- One of two supports that carry a small engine over the open channel of its mount, one on each side. Datum: middle of the mount's top face, x aft, y outward.
- Engine lugs: M3 screws at x -8.5 and 2.5, y 15.7. Their seats lie 6.0 mm above the mount, and this height sets the gear mesh.
- Crankcase: reaches out to y 12.75 between the two supports, and to y 13.0 in a ledge that hangs 0.5 mm below the lugs' seats.
- Engine's backplate: begins at x 11 and reaches out to y 18 at the height of the supports.
- Mount: M3 threads at (-22.5, 22.5) and (0, 26.5). The channel's wall begins at y 23.3, or at 18.5 forward of x -18. The top is 32 mm wide each side at its waist.
- Hull screws with 9 mm washers at x ±27, y 35 must stay free.
- Shaking force up to 130 N up and down on each side; the gears are set square by shifting the engine slightly.
- 6,000 a year.

Thickness is the one critical size: 6 mm, because it sets the gear centres. Extruded 6061-T6 bar can be 0.2 mm off, which would take up 0.15 mm of the gears' 0.16 mm backlash. So both faces are milled to 6 ±0.05 mm from 8 mm bar, along with the outline and four holes.

From the lug screws to the channel's wall is 7.6 mm. There 130 N gives about 990 N mm, which on a strip only 20 mm wide is 8 MPa. On the upward pull the plate is held by its mount screws, up to 10.8 mm from the lug screws: about 1,400 N mm, or 14 MPa beside the 3.2 mm hole. So the part is stiff without ribs.

The inner edge at y 13.3 supports the lugs close to the crankcase. At y 13 it would clear the round of the crankcase by 0.25 mm, but touch the ledge below the lugs' seats, which would leave no room to shift the engine. The 3.2 mm holes in lug and plate let the engine shift 0.1 mm each, 0.2 mm in all, so the edge stands 0.3 mm off the ledge. This leaves 0.8 mm of wall beside the lug holes. The outer edge at 31.7 mm stays just inside the mount's waist. The front outer corner is cut off, since a square one would lie over the hull screw's washer.

All holes are 3.2 mm, a close fit for M3 that leaves just the play to set the gears. With plain holes and no countersinks, the plate can be turned over, so one shape serves both sides.

The part in FreeCAD (millimetres):

```python
"""Adapter plate."""

import FreeCAD as App
import Part
from FreeCAD import Vector

SIDES = (-1, 1)

LUG_SEAT = 13  # the crankcase's ledge ends here; the plate stays 0.3 off it, so that the engine can shift
LUG_HOLES = [(i * 5.5, j * 15.7) for j in SIDES for i in SIDES]  # the 11 x 31.4 pattern of 2.5 cc engines
CLOSE_HOLE = 3.2  # for M3 in lugs and plates, ISO 273 fine: just the play to set the gears square
MOUNT_X, PLATE_T = 3, 6
WAIST_Y = 32
PLATE_HOLES = [(-22.5, 22.5), (0, 26.5)]
PLATE = [(-30.5, LUG_SEAT + 0.3), (10.7, LUG_SEAT + 0.3), (10.7, WAIST_Y - 0.3), (-15.5, WAIST_Y - 0.3), (-30.5, 25)]
PLATE_BORES = PLATE_HOLES + [(x - MOUNT_X, y) for x, y in LUG_HOLES if y > 0]

outline = Part.makePolygon([Vector(x, y, 0) for x, y in PLATE + PLATE[:1]])
plate = Part.Face(outline).extrude(Vector(0, 0, PLATE_T))
for x, y in PLATE_BORES:
    plate = plate.cut(Part.makeCylinder(CLOSE_HOLE / 2, PLATE_T + 2, Vector(x, y, -1)))

result = plate
Part.show(result)
```
